We need a shelf for the drive electronics of a mobile robot, 25 a year. Datum: the robot's middle, on the wheel axle; x sideways, y to the rear, in mm.

It spans two upright steel walls whose inner faces are at x ±214, with its underside 165 above the floor. Below it two wheel motors rise to 156. Behind it the battery's stops begin at y 105, at the same height; ahead it is free to y −340.

On top sit a 3.2 kg controller, held by M5 screws at (±108, −40), and two 0.7 kg amplifiers, at (±22, 72) and (±168, 72). All are screwed down from above, and nobody can hold a nut from below once the robot is built. A 12 mm motor cable drops through on each side at (±150, −25), in a grommet for a 40 mm hole.

The load is only 4.6 kg, about 45 N. Taken in the middle of the 428 mm span, that bends a 280 × 3 mm plate with 45 × 428 / 4 = 4,800 N mm, or 11 MPa. So 3 mm of S235 is ample. A flat laser-cut plate, welded between the walls and coated with them, needs no flanges.

It runs from y −180 to 100, which carries all three units and stays 5 mm clear of the battery's stops. The six 7 mm holes take the collars of M5 weld nuts, since no spanner gets underneath later. The nuts hang 3.3 mm below the plate and still clear the risen motors by more than 5. The two 40 mm holes take the grommets directly above the motors' cables.

CAD program (OpenSCAD, mm):

```openscad
// Electronics tray.

$fn = 96;

WELD_HOLE = 7;  // DIN 929, M5: hole for its centring collar
WALL_X = 214;
TRAY_Z = 165;
TRAY_Y = [-180, 100];
TRAY_HOLE = [150, -25];
NAVIGATOR = [200, 160, 70];
NAVIGATOR_AT = [0, -40];
AMPLIFIER = [130, 40, 80];  // they stand on edge
AMPLIFIER_AT = [95, 72];
CABLE_HOLE = 40;
SIDES = [1, -1];
THICKNESS = 3;
eps = 0.01;

module drilled(d) {
    translate([0, 0, -eps])
        cylinder(d = d, h = THICKNESS + 2 * eps);
}

// The two screws in the flanges of a bought box.
module unit_feet(size) {
    for (side = SIDES)
        translate([side * (size[0] / 2 + 8), 0, 0])
            drilled(WELD_HOLE);
}

module electronics_tray() {
    translate([0, 0, TRAY_Z])
        difference() {
            translate([-WALL_X, TRAY_Y[0], 0])
                cube([2 * WALL_X, TRAY_Y[1] - TRAY_Y[0], THICKNESS]);

            translate(NAVIGATOR_AT)
                unit_feet(NAVIGATOR);

            for (side = SIDES) {
                translate([side * AMPLIFIER_AT[0], AMPLIFIER_AT[1], 0])
                    unit_feet(AMPLIFIER);
                translate([side * TRAY_HOLE[0], TRAY_HOLE[1], 0])
                    drilled(CABLE_HOLE);
            }
        }
}

electronics_tray();
```
